- Softens the end stop of a robot's shoulder joint, where the arm's metal edge runs against a steel pin.
- The pin is 10 mm across and stands 16 mm out of a flat face, the datum. Nothing lies in front of it.
- The edge leans 1.2° to the pin and covers it from 1.5 mm above the face upward. It pushes across the pin, 55 mm from the joint's axis.
- At the end of the working range the edge is 9.4 mm from the pin's axis near the face and 9.1 mm at the pin's tip, and must still be free. First touch should follow at once. After about 3 mm more, metal meets metal.
- Crash at full speed: about 8 J. Peak motor torque: 113 N m.
- Indoors, arm up to 60 °C. It must stay on by itself and be easy to replace.
- 1,500 a year.

The crash asks for 8 J within 3 mm, an average of 2.7 kN. Soft rubber would go flat, so I take hard urethane, 55 Shore D, and mould it. Even the motor's steady push is 113 / 0.055 = 2.1 kN. If it still drives during the crash, it adds 6 J over the 3 mm: 14 J in all, an average of 4.7 kN.

A plain ring does the job from any side and needs no clocking. It is 18 mm across at the foot and narrows by 1.2° a side to match the edge, so it touches along its length just after the edge has passed its working end. It is 16 mm high, like the pin. The wall is about 4 mm.

The hole narrows from 9.8 to about 9.5 mm, so the ring grips the pin all the way and needs neither glue nor screw. It pulls off when worn. The hole widens toward the same end to which the outside narrows, so the core and the ring leave the mould easily. That end has a 1 mm round. The energy is an estimate, and a crash test with the motor driving has to confirm it and show that the ring takes it within the 3 mm.

CAD program (build123d, mm):

```python
"""Shoulder buffer."""

import math
from functools import cache
from build123d import *

DRAFT = 1.2  # degrees, castings and mouldings
WAYS = {"+X": (1, 0, 0), "-X": (-1, 0, 0), "+Y": (0, 1, 0), "-Y": (0, -1, 0), "+Z": (0, 0, 1), "-Z": (0, 0, -1)}


def polar(r, degrees, centre=(0, 0)):
    return centre[0] + r * math.cos(math.radians(degrees)), centre[1] + r * math.sin(math.radians(degrees))


STOP_PIN = 10
J2_BUFFER = (18, 16)


def point(way, level, spot):
    """A point on the face across `way` at `level`; spot gives its other two coordinates in the order x, y, z."""
    p = list(spot[:2])
    p.insert("XYZ".index(way[-1]), level)
    return tuple(p)


def facing(way, level=0, spot=(0, 0)):
    return Plane(point(way, level, spot), x_dir=(0, 1, 0) if "X" in way else (1, 0, 0), z_dir=WAYS[way])


def outline(circles, inset=0.0, way="+Z"):
    """The sketch of an outline, for a plane that faces `way`."""
    if way in ("+Y", "-Z", "-X"):
        circles = [(u, -v, r) for u, v, r in reversed(circles)]
    circles = [(Vector(u, v), r - inset) for u, v, r in circles]
    with BuildSketch(mode=Mode.PRIVATE) as sketch:
        if len(circles) == 1:
            with Locations(circles[0][0]):
                Circle(circles[0][1])
        else:
            pairs = list(zip(circles, circles[1:] + circles[:1]))
            normals = [math.degrees(math.atan2((b - a).Y, (b - a).X) - math.acos((ra - rb) / (b - a).length)) for (a, ra), (b, rb) in pairs]
            with BuildLine():
                for k, ((a, ra), (b, rb)) in enumerate(pairs):
                    first, last = normals[k - 1], normals[k]
                    sweep_angle = (last - first) % 360 if ra > 0 else -((first - last) % 360)
                    ThreePointArc(*(a + polar(ra, first + sweep_angle * t) for t in (0, 0.5, 1)))
                    Line(a + polar(ra, last), b + polar(rb, last))
            make_face()
    face = sketch.face()
    return face if face.normal_at().Z > 0 else -face


def pad(circles, start, end, axis="Y", inset=0.0, taper=DRAFT, edge=0.0, mode=Mode.ADD):
    """Extrudes an outline along an axis from start to end (or to two ends), narrowing by the draft; edge rounds the end."""
    halves = []
    for stop in end if isinstance(end, tuple) else (end,):
        way = ("+" if stop > start else "-") + axis
        with BuildPart(mode=Mode.PRIVATE) as half:
            extrude(outline(circles, inset, way), abs(stop - start))
            if taper:
                draft([f for f in half.faces() if abs(f.normal_at().Z) < 0.5], Plane.XY, taper)
            if edge:
                fillet(half.faces().sort_by(Axis.Z)[-1].edges(), edge)
        halves.append(half.solid().moved(facing(way, start).location))
    add(halves[0].fuse(*halves[1:]) if halves[1:] else halves[0], mode=mode)


def bosses(spots, d, start, end, axis="Y", **more):
    for u, v in spots:
        pad([(u, v, d / 2)], start, end, axis, **more)


GRIP = 0.2  # by which the ring is tight on its pin at the hole's wide end


@cache
def shoulder_buffer_block():
    with BuildPart() as buffer:
        bosses([(0, 0)], J2_BUFFER[0], 0, J2_BUFFER[1], "Z", edge=1)
    return buffer.part


with BuildPart() as buffer:
    add(shoulder_buffer_block())
    bosses([(0, 0)], STOP_PIN - GRIP, J2_BUFFER[1], 0, "Z", taper=0.6, mode=Mode.SUBTRACT)

result = buffer.part
```
